Rings in a jewellery box are held between four soft rolls lying side by side. They need something under them, or they would sit too deep for a child to reach the rings.

- The rolls are 34.5 mm long and 20.4 mm thick, and together fill a bay of 34.5 x 80.4 mm.
- Their undersides must lie 17.6 mm above the bay's floor.
- One long side and one short end of the bay are upturned card walls, with a 1 mm radius at their foot. The other long side is a divider.
- The rolls are glued on and hide the piece.
- A ring is pushed in between two rolls with about 10 N.
- It goes in from above.
- Cost matters more than looks. 50,000 a year.

A solid block 17.6 mm high would be mostly wasted material, as only the top does any work. I fold a bridge from 1 mm card, die-cut and creased, with a leg along each long side.

It is 32.5 mm wide over the legs and 78.4 mm long. That leaves 1 mm at each end and, with one leg against the divider, 2 mm at the card wall. So it stands flat and clear of the rounded folds. The folds have a 1 mm inside radius, and the legs bring the top to exactly 17.6 mm.

A ring pushed between two rolls spreads its 10 N over about 40 mm of the length. Across a 30 mm span that bends the top with 10 x 30 / 8 = 38 N mm, or under 6 MPa in 1 mm card. The ends stay open, since the rolls cover them.

CAD program (FreeCAD, mm):

```python
"""Riser."""

import FreeCAD as App
import Part
from FreeCAD import Vector

WIDTH = 165
DEPTH = 115
BOARD = 3
OPENING = 28
DECKS = [k * (BOARD + OPENING) for k in range(3)]  # undersides of bottom, shelf and compartment floor
INSIDE, REAR, FLOOR = WIDTH - 2 * BOARD, DEPTH / 2 - BOARD, DECKS[2] + BOARD
CARD = 1
LEDGE = 27
TRAY_FRONT, TRAY_BACK = -REAR + 0.6, REAR - LEDGE  # 0.6 is left behind the case's front, where the prongs of the box's clasp are bent over
DIVIDER_X = -42.5
ROLL_TOP = 104
ROLL_ROOM = TRAY_BACK - TRAY_FRONT - CARD
ROLL_D, ROLL_L = 20.4, DIVIDER_X - BOARD / 2 + INSIDE / 2 - CARD


def rounded_block(width, length, bottom, top, radius):
    block = Part.makeBox(width, length, top - bottom, Vector(-width / 2, -length / 2, bottom))
    edges = [
        e for e in block.Edges
        if abs(e.CenterOfMass.z - top) < 1e-6 and abs(e.CenterOfMass.y) < 1e-6
    ]
    return block.makeFillet(radius, edges)


def riser_sheet():
    """Carries the ring rolls. Its origin lies in the middle of the top's underside, 16.6 above the bay's floor."""
    width, drop = ROLL_L - 6 * CARD, ROLL_TOP - ROLL_D - FLOOR - 3 * CARD
    length = ROLL_ROOM - 2 * CARD
    bottom = -CARD - drop
    outer = rounded_block(width + 4 * CARD, length, bottom, CARD, 2 * CARD)
    inner = rounded_block(width + 2 * CARD, length, bottom, 0, CARD)
    return outer.cut(inner)


result = riser_sheet()
Part.show(result)
```
